We need the top shell of a round cuvette holder, 5,000 a year. Origin on its axis, z up, sizes in mm.

Lower shell: 125 across at z 9, with the lower half of an 8 square pointer, corner outward, to radius 66.2 at 180°; 122 lip up to z 10.8; 2.9 screw seats at z 7, radius 34 (60°, 180°, 300°); supports at z 9 (x -50.3, y ±11) with a 10.7 drain hole (to z 2) between; socket up to z 18.2 within radius 23; three 10 mm magnets on radius 11.5 (0°, 120°, 240°), up to z 21.3, their cups within radius 18.

Tower: foot 31 wide, from x -41.7 to radius 60.7, underside at z 15.5; two 6.1 posts down to the supports, clamped with 300 N each.

Grip: 6.4 hexagon down to z 39.4, ring 18 across at z 46.8, 2.9 screw from below.

Loads: 100 N up on the grip; 50 N inward on the tower at z 55. Spilled ethanol under the foot must leave by the drain hole.

Three jobs meet here: carrying the grip, seating the tower and keeping spills out of the inside.

A hub 11 mm high covers the magnets, with ribs 0.4 mm above them as keepers. A hollow stem rises from it to a hexagon socket that stops the grip turning.

The foot rests on two seats at z 15.5. Sleeves below them stand on the lower shell's supports, so the 300 N goes straight down and doesn't bend the deck. Their 6.8 mm bores clear the posts. Two deep ribs tie the seats to the hub against the 50 N push.

Between the seats the floor falls 3 degrees to a 7.5 mm tube, which passes through the lower shell and ends at z 1.2. The seats stand above that floor, which keeps the sleeve openings out of the flow.

It is moulded in ABS with a straight pull: 2.2 mm walls, and 3 degrees of draft on the rim for texture.

The part in build123d (millimetres):

```python
"""Upper base."""

import math
from build123d import *

WALL = 2.2
THIN_WALL, RIB = 1.6, 1.3
SHOW_DRAFT, DRAFT, FINE_DRAFT = 3, 1, 0.5
DISC_R = 62.5
SEAM_Z = 9
DECK_Z = 17
SEAM_GAP = 0.3
SKIRT_Z = SEAM_Z + SEAM_GAP
EDGE_R = 0.7
LUG_TIP, LUG_SIDE = 66.5, 8
LUG_CORE_R, LUG_CORE_W = 63.8, 2.4
LIP_R = 61
LIP_H = 1.8
LIP_PLAY = 0.4
HUB_R, HUB_Z, HUB_DRAFT, HUB_EDGE_R = 28.3, 28, 8, 1.5
STEP_X, STEP_ANGLE, STEP_Z = 14, 32, 24.5
STEM_R, STEM_DRAFT, STEM_ROOT_R = 10, 1.5, 2
CAP_H = 4
CAP_Z = 46
CAP_WALL = 2.6
CAP_GAP = 0.6
SPIGOT_AF, SPIGOT_H, SPIGOT_PLAY = 6.4, 8, 0.15  # hexagon that keys the cap
STEM_Z = CAP_Z + CAP_H - CAP_WALL - CAP_GAP
SPIGOT_Z = CAP_Z + CAP_H - CAP_WALL - SPIGOT_H
LAND_Z, LAND_W, LAND_X = 17.4, 33, 47
TOWER_X = -50.3
FOOT_W, FOOT_R, FOOT_X, FOOT_GAP = 31, 60.7, 41.7, 0.45
RECESS_Z = 15.5
RECESS_T = 2.8
UNDER_RECESS_Z = RECESS_Z - RECESS_T
SEAT_FROM, SEAT_NOSE = 6.5, 6  # a seat at each end of the recess, on which the foot is clamped
SUMP_Z, SUMP_FALL = 14, 3  # the floor between the seats falls to the drain
DRAIN_D = 7.5
DRIP_Z = 1.2
POST_Y = 11
SLEEVE_D, SLEEVE_BORE, SLEEVE_WEB = 9.8, 6.8, 3
COLLAR_Z, SEAT_RIB_X = SEAM_Z, 20.5
SOCKET_Z = 16
MAGNET_H = 4
MAGNET_SKIN = 1.3
MAGNET_Z = SOCKET_Z + MAGNET_SKIN
KEEPER_GAP = 0.4
PILOT_D = 2.3
PILOT_DEPTH = 8.2
CLEAR_D = 3.4
SCREW_COUNT, SCREW_CIRCLE_R, SCREW_ANGLE = 3, 34, 60
BOSS_D = 6
BOSS_Z = 7
RIB_H = 3.5
ON_BASE = (Align.CENTER, Align.CENTER, Align.MIN)
UNDER_TOP = (Align.CENTER, Align.CENTER, Align.MAX)


def lean(height, angle):
    """How far a drafted face moves sideways over that height."""
    return height * math.tan(math.radians(angle))


def level(z):
    return Plane.XY.offset(z)


def post_places(x=TOWER_X):
    return Locations((x, -POST_Y), (x, POST_Y))


def screw_places():
    return PolarLocations(SCREW_CIRCLE_R, SCREW_COUNT, start_angle=SCREW_ANGLE)


def turned(*corners):
    """A solid of revolution through (radius, height) or (radius, height, fillet) corners."""
    with BuildPart() as body:
        with BuildSketch(Plane.XZ) as half:
            Polygon(*[corner[:2] for corner in corners], align=None)
            for r, z, *radius in corners:
                if radius:
                    fillet(half.vertices().sort_by_distance((r, z, 0))[0], radius[0])
        revolve(axis=Axis.Z)
    return body.part


def lug_outline():
    """The square-tipped pointer on the rim, beside the tower."""
    with BuildSketch() as lug:
        with Locations((LUG_SIDE / math.sqrt(2) - LUG_TIP, 0)):
            RectangleRounded(LUG_SIDE, LUG_SIDE, EDGE_R, rotation=45)
    return lug.sketch


def lug_core():
    """The slot that cores the lug's upper half out from inside."""
    with BuildSketch() as slot, Locations((LUG_SIDE / 2 - LUG_CORE_R, 0)):
        SlotOverall(LUG_SIDE, LUG_CORE_W)
    return slot.sketch


def foot_outline(grow=0):
    """The tower's foot, about the disc's axis: straight on three sides, and following the rim."""
    with BuildSketch() as foot:
        Circle(FOOT_R + grow)
        with Locations((grow - FOOT_X, 0)):
            Rectangle(DISC_R, FOOT_W + 2 * grow, align=(Align.MAX, Align.CENTER), mode=Mode.INTERSECT)
        fillet(foot.vertices(), EDGE_R + grow)
    return foot.sketch


def step_outline(grow=0):
    """The sector that is stepped down in the hub, facing the tower."""
    def half_width(x):
        return lean(x, STEP_ANGLE) + grow / math.cos(math.radians(STEP_ANGLE))

    near, far = STEP_X - grow, HUB_R + WALL
    with BuildSketch() as step:
        Polygon((-near, -half_width(near)), (-near, half_width(near)),
                (-far, half_width(far)), (-far, -half_width(far)), align=None)
        fillet(step.vertices(), EDGE_R + grow)
    return step.sketch


def rim_r(z):
    """The radius of the upper base's rim at that height."""
    return DISC_R - lean(z - SKIRT_Z, SHOW_DRAFT)


def recess():
    """The room for the tower's foot: two seats, and between them a floor that falls to the drain."""
    nose = SEAT_NOSE / 2
    with BuildPart() as room:
        with BuildSketch(level(LAND_Z)):
            add(foot_outline(FOOT_GAP))
        extrude(amount=SUMP_Z - LAND_Z, taper=DRAFT)
        funnel = turned((0, SUMP_Z), (FOOT_W, SUMP_Z + lean(FOOT_W, SUMP_FALL)), (FOOT_W, LAND_Z), (0, LAND_Z))
        add(Pos(X=TOWER_X) * funnel, mode=Mode.INTERSECT)
        with BuildSketch(level(SUMP_Z)), Locations((TOWER_X, 0)), PolarLocations(0, 2, start_angle=90):
            Polygon((SEAT_FROM, nose), (SEAT_FROM, -nose), (SEAT_FROM + FOOT_W, -nose - FOOT_W),
                    (SEAT_FROM + FOOT_W, nose + FOOT_W), align=None)
        extrude(amount=RECESS_Z - SUMP_Z, taper=SHOW_DRAFT, mode=Mode.SUBTRACT)
    return room.part


def upper_outside():
    """Deck, land, lug, hub and stem, before they are hollowed."""
    with BuildPart() as body:
        add(turned((0, SKIRT_Z), (DISC_R, SKIRT_Z), (rim_r(LAND_Z), LAND_Z, EDGE_R), (0, LAND_Z)))
        with BuildSketch(level(SKIRT_Z)):
            Rectangle(LAND_X, LAND_W, align=(Align.MAX, Align.CENTER))
            with Locations((-LAND_X, 0)):
                Rectangle(DISC_R, 2 * DISC_R, align=(Align.MAX, Align.CENTER))
        extrude(amount=LAND_Z - SKIRT_Z, mode=Mode.INTERSECT)
        add(turned((0, SKIRT_Z), (DISC_R, SKIRT_Z), (rim_r(DECK_Z), DECK_Z, EDGE_R), (HUB_R, DECK_Z, EDGE_R),
                   (HUB_R - lean(HUB_Z - DECK_Z, HUB_DRAFT), HUB_Z, HUB_EDGE_R), (STEM_R, HUB_Z, STEM_ROOT_R),
                   (STEM_R - lean(STEM_Z - HUB_Z, STEM_DRAFT), STEM_Z, EDGE_R), (0, STEM_Z)))
        with BuildSketch(level(SKIRT_Z)):
            add(lug_outline())
        extrude(amount=LAND_Z - SKIRT_Z, taper=SHOW_DRAFT)
        with BuildSketch(level(HUB_Z)):
            add(step_outline())
        extrude(amount=STEP_Z - HUB_Z, taper=SHOW_DRAFT, mode=Mode.SUBTRACT)
        add(recess(), mode=Mode.SUBTRACT)
        with BuildSketch(level(STEM_Z)):
            RegularPolygon(SPIGOT_AF / 2 + SPIGOT_PLAY, 6, major_radius=False)
        extrude(amount=SPIGOT_Z - STEM_Z, taper=FINE_DRAFT, mode=Mode.SUBTRACT)
    return body.part


def upper_room():
    """The hollow under the deck, with its wall kept even round step, recess and spigot."""
    deck, hub, stem = DECK_Z - WALL, HUB_Z - WALL, STEM_Z - WALL
    rebate_r, rebate_z = LIP_R + LIP_PLAY, SKIRT_Z + LIP_H
    with BuildPart() as room:
        add(turned((0, SKIRT_Z), (rebate_r, SKIRT_Z), (rebate_r - lean(LIP_H, SHOW_DRAFT), rebate_z),
                   (DISC_R - WALL, rebate_z), (DISC_R - WALL - lean(deck - rebate_z, SHOW_DRAFT), deck, EDGE_R),
                   (HUB_R - WALL + lean(WALL, HUB_DRAFT), deck, WALL),
                   (HUB_R - WALL - lean(hub - DECK_Z, HUB_DRAFT), hub, EDGE_R), (STEM_R - WALL, hub, 2 * STEM_ROOT_R),
                   (STEM_R - WALL - lean(stem - hub, STEM_DRAFT), stem, EDGE_R), (0, stem)))
        with BuildSketch(level(HUB_Z)):
            add(step_outline(WALL))
        extrude(amount=STEP_Z - WALL - HUB_Z, taper=SHOW_DRAFT, mode=Mode.SUBTRACT)
        with BuildSketch(level(DECK_Z)):
            add(foot_outline(FOOT_GAP + WALL))
        extrude(amount=UNDER_RECESS_Z - DECK_Z, taper=SHOW_DRAFT, mode=Mode.SUBTRACT)
        with BuildSketch(level(STEM_Z)):
            Circle(SPIGOT_AF / 2 + WALL)
        extrude(amount=SPIGOT_Z - WALL - STEM_Z, taper=STEM_DRAFT, mode=Mode.SUBTRACT)
        # Two deep ribs carry the tower's seats to the hub
        with BuildSketch(level(hub)), post_places(-SEAT_RIB_X):
            Rectangle(-TOWER_X - SEAT_RIB_X, THIN_WALL, align=(Align.MAX, Align.CENTER))
        extrude(amount=SKIRT_Z - hub, taper=FINE_DRAFT, mode=Mode.SUBTRACT)
    return room.part


deck, hub = DECK_Z - WALL, HUB_Z - WALL
with BuildPart() as shell:
    add(upper_outside())
    add(upper_room(), mode=Mode.SUBTRACT)
    extrude(level(SKIRT_Z) * lug_core(), amount=UNDER_RECESS_Z - SKIRT_Z, taper=SHOW_DRAFT, mode=Mode.SUBTRACT)
    # Keeper ribs over the magnets
    with BuildSketch(level(hub + THIN_WALL)), PolarLocations(STEM_R - WALL / 2, SCREW_COUNT):
        Rectangle(HUB_R - WALL / 2 - STEM_R, RIB, align=(Align.MIN, Align.CENTER))
    extrude(amount=MAGNET_Z + MAGNET_H + KEEPER_GAP - hub - THIN_WALL, taper=FINE_DRAFT)
    # Ribs under the deck
    with BuildSketch(level(deck + THIN_WALL)), PolarLocations(HUB_R + WALL, SCREW_COUNT):
        Rectangle(LIP_R - HUB_R - WALL, RIB, align=(Align.MIN, Align.CENTER))
    extrude(amount=-RIB_H - THIN_WALL, taper=FINE_DRAFT)
    # Screw bosses
    with BuildSketch(level(deck)), screw_places():
        Circle(BOSS_D / 2)
    extrude(amount=BOSS_Z - deck, taper=DRAFT)
    with Locations(level(BOSS_Z)), screw_places():
        Cylinder(PILOT_D / 2, PILOT_DEPTH, align=ON_BASE, mode=Mode.SUBTRACT)
    # Sleeves under the seats, and between them the drain tube, which leads spills out through the lower base
    with BuildSketch(level(UNDER_RECESS_Z)):
        with post_places():
            Circle(SLEEVE_D / 2)
        with Locations((TOWER_X, 0)):
            Rectangle(SLEEVE_WEB, 2 * POST_Y)
    extrude(amount=COLLAR_Z - UNDER_RECESS_Z, taper=DRAFT)
    with BuildSketch(level(UNDER_RECESS_Z)), Locations((TOWER_X, 0)):
        Circle(DRAIN_D / 2 + RIB)
    extrude(amount=DRIP_Z - UNDER_RECESS_Z, taper=FINE_DRAFT)
    with BuildSketch(level(DRIP_Z)), Locations((TOWER_X, 0)):
        Circle(DRAIN_D / 2)
    extrude(amount=RECESS_Z - DRIP_Z, taper=FINE_DRAFT, mode=Mode.SUBTRACT)
    with BuildSketch(level(COLLAR_Z)), post_places():
        Circle(SLEEVE_BORE / 2)
    extrude(amount=RECESS_Z - COLLAR_Z, taper=FINE_DRAFT, mode=Mode.SUBTRACT)
    # Cap screw
    with Locations(level(SPIGOT_Z)):
        Cylinder(CLEAR_D / 2, WALL, align=UNDER_TOP, mode=Mode.SUBTRACT)

result = shell.part
```
